A spinning satellite loses its wobble in a closed loop of silicone oil: two reservoirs joined by two parallel tubes. Each reservoir is open at one end, and this part closes it round the tubes.

What it meets, measured from the reservoir's axis:
1. the reservoir, of aluminium 6061, with a 50 mm bore in a flat face 58 mm square;
2. two tubes of 6061, 12 mm outside with a 1.5 mm wall, at 17 mm to either side, square to the face.

The loop must stay tight for years in vacuum with up to 1 bar inside, through launch vibration and wide swings of temperature. It will never be opened here; filling is done elsewhere. Four are needed.

Tight for years, never opened: that asks for welds, not a gasket. So the lid is the same alloy as its neighbours, 6061, and is left bare.

It is a plain disc, 54 mm across. That overlaps the bore by 2 mm all round and leaves 2 mm of the reservoir's face outside it, a corner for the weld to sit in. Two 12.2 mm holes let the tubes slide through with 0.1 mm to spare on each side.

The thickness is 3 mm. One bar over a 50 mm bore bends a full disc of that thickness by only about 5 to 9 MPa, so strength doesn't set it; welding to a heavy reservoir on one side and a 1.5 mm tube on the other does. The disc and both holes are cut by laser in one go, and tumbled.

The model, in build123d:

```python
"""Pot lid."""

from build123d import *

DAMPER_D = 12
DAMPER_APART = 34
POT_LID_D = 54
POT_LID_T = 3
UP = (Align.CENTER, Align.CENTER, Align.MIN)
DOWN = (Align.CENTER, Align.CENTER, Align.MAX)


def level(z):
    return Plane.XY.offset(z)


def drill(plane, points, d, depth):
    """Holes from the plane inward, in the piece that is being built."""
    with Locations(plane), Locations(*points):
        Cylinder(d / 2, depth, align=DOWN, mode=Mode.SUBTRACT)


DAMPER_WAYS = [(0, side * DAMPER_APART / 2) for side in (-1, 1)]

with BuildPart() as lid:
    Cylinder(POT_LID_D / 2, POT_LID_T, align=UP)
    drill(level(POT_LID_T), DAMPER_WAYS, DAMPER_D + 0.2, POT_LID_T)

result = lid.part
```
